A 39 kg drone lands vertically on three feet. The part wanted joins the two front feet to the fuselage and is the only spring in the landing gear.

Datum: centre plane, flat underside of the fuselage seat, front bolt pair. Sizes in mm.
- Four M5 inserts in the seat: two at 40 either side, and two at 28 either side, 24 further aft.
- The seat is a channel from 20 ahead of the front bolts to 41.5 behind them.
- Foot caps are bonded on the two tips and made to suit them. Tip centres: 272 either side, 34 ahead, 235 below the seat.
- Landing load: 520 N upward on each foot (4 g), without lasting bend.
- Wet grass, grit, -20 to 40 °C.
- 60 a year.

The bow must bend far without yielding, so it is a strip of 7075-T6, 6.35 mm thick (quarter-inch plate), laser-cut flat, rolled on both sides and anodised.

- **Shape:** flat for 50 mm each side of the centre, then a 64° bend of 175 mm radius, then straight legs. The bend strains the outer face by 3.175 / 175 = 1.8%, which the hard temper stands cold.
- **Width:** 58 at the seat, where the moment is greatest, 24 where the bend ends and 20 at the tips. At the bend's end, before the legs spread, 520 N x 65 mm / 161 mm³ gives 210 MPa. A strip 58 wide throughout would see only 87 there and hardly help to spring.
- **Bolts:** the holes are staggered, so no section on either side loses two. At the outer one 520 N x 232 mm / 353 mm³ = 342 MPa before the legs spread.
- **Spread:** only friction keeps the feet from sliding apart, and an upward load alone drives each about 64 mm outward. The lever at the outer bolt then grows to 296 mm and the stress to 520 N x 296 mm / 353 mm³ = 436 MPa, below the yield of about 500. This sets the thickness: a 6 mm strip would let each foot out by about 77 mm, and 520 N x 310 mm / 315 mm³ = 512 MPa could leave a lasting bend.

CAD program (CadQuery, mm):

```python
"""Front bow. x runs to the left, y aft and z up; the seat's underside lies at z 243, the front bolts at y 362."""

import math
import cadquery as cq

CLEAR = {2.2: 2.5, 2.9: 3.2, 3: 3.4, 4: 4.5, 5: 5.5}
BOW_T, BOW_Z, BOW_FLAT, BOW_R, BOW_ANGLE, BOW_LEG = 6.35, 239.825, 50, 175, 64, 148.6  # on its middle line; the upper face lies on the seat
BOW_ROOT, BOW_END = (345, 403), (318, 338)  # y of the edges
BOW_WAIST = 24  # where the bend ends; the width follows the moment, so that the whole strip springs
BOW_SCREWS = [(side * x, y) for side in (-1, 1) for x, y in ((40, 362), (28, 386))]  # staggered, so that no section has two holes


def bow_station(run):
    """On the bow's middle line, run from its centre: x along the strip, z its upper normal."""
    angle = min(max(run - BOW_FLAT, 0) / BOW_R, math.radians(BOW_ANGLE))
    beyond = max(run - BOW_FLAT - BOW_R * math.radians(BOW_ANGLE), 0)
    x = min(run, BOW_FLAT) + BOW_R * math.sin(angle) + beyond * math.cos(angle)
    z = BOW_Z - BOW_R * (1 - math.cos(angle)) - beyond * math.sin(angle)
    return cq.Location((x, 0, z), (0, 1, 0), math.degrees(angle))


BOW_BEND_END = BOW_FLAT + BOW_R * math.radians(BOW_ANGLE)
BOW_RUN = BOW_BEND_END + BOW_LEG


def bow_edges(run):
    share = max(run - BOW_FLAT, 0) / (BOW_RUN - BOW_FLAT)
    middle = (sum(BOW_ROOT) + (sum(BOW_END) - sum(BOW_ROOT)) * share) / 2
    root, end = (y1 - y0 for y0, y1 in (BOW_ROOT, BOW_END))
    width = (root + (BOW_WAIST - root) * max(run - BOW_FLAT, 0) / (BOW_BEND_END - BOW_FLAT) if run < BOW_BEND_END
             else BOW_WAIST + (end - BOW_WAIST) * (run - BOW_BEND_END) / BOW_LEG)
    return middle - width / 2, middle + width / 2


def edges(run):
    y0, y1 = bow_edges(run)
    points = [(0, y0, -BOW_T), (0, y1, -BOW_T), (0, y1, BOW_T), (0, y0, BOW_T)]
    return cq.Wire.makePolygon([cq.Vector(*p) for p in points], close=True).moved(bow_station(run))


def side(run, depth):
    x, _, z = (bow_station(run) * cq.Location((0, 0, depth))).toTuple()[0]
    return x, z


bend = [BOW_FLAT + (BOW_BEND_END - BOW_FLAT) * k / 10 for k in range(11)]
taper = (
    cq.Workplane("XY")
    .newObject([cq.Solid.makeLoft([edges(run) for run in runs])
                for runs in ((0, BOW_FLAT), bend, (BOW_BEND_END, BOW_RUN + 1))])
    .combine()
)
bow = (
    cq.Workplane("XZ")
    .moveTo(*side(0, -BOW_T / 2))
    .lineTo(*side(BOW_FLAT, -BOW_T / 2))
    .threePointArc(side(bend[5], -BOW_T / 2), side(BOW_BEND_END, -BOW_T / 2))
    .lineTo(*side(BOW_RUN, -BOW_T / 2))
    .lineTo(*side(BOW_RUN, BOW_T / 2))
    .lineTo(*side(BOW_BEND_END, BOW_T / 2))
    .threePointArc(side(bend[5], BOW_T / 2), side(BOW_FLAT, BOW_T / 2))
    .lineTo(*side(0, BOW_T / 2))
    .close()
    .extrude(-2 * BOW_ROOT[1])
    .intersect(taper)
    .mirror("YZ", union=True)
    .faces(">Z").workplane(origin=(0, 0, 0))
    .pushPoints(BOW_SCREWS)
    .hole(CLEAR[5], BOW_T)
)

result = bow
```
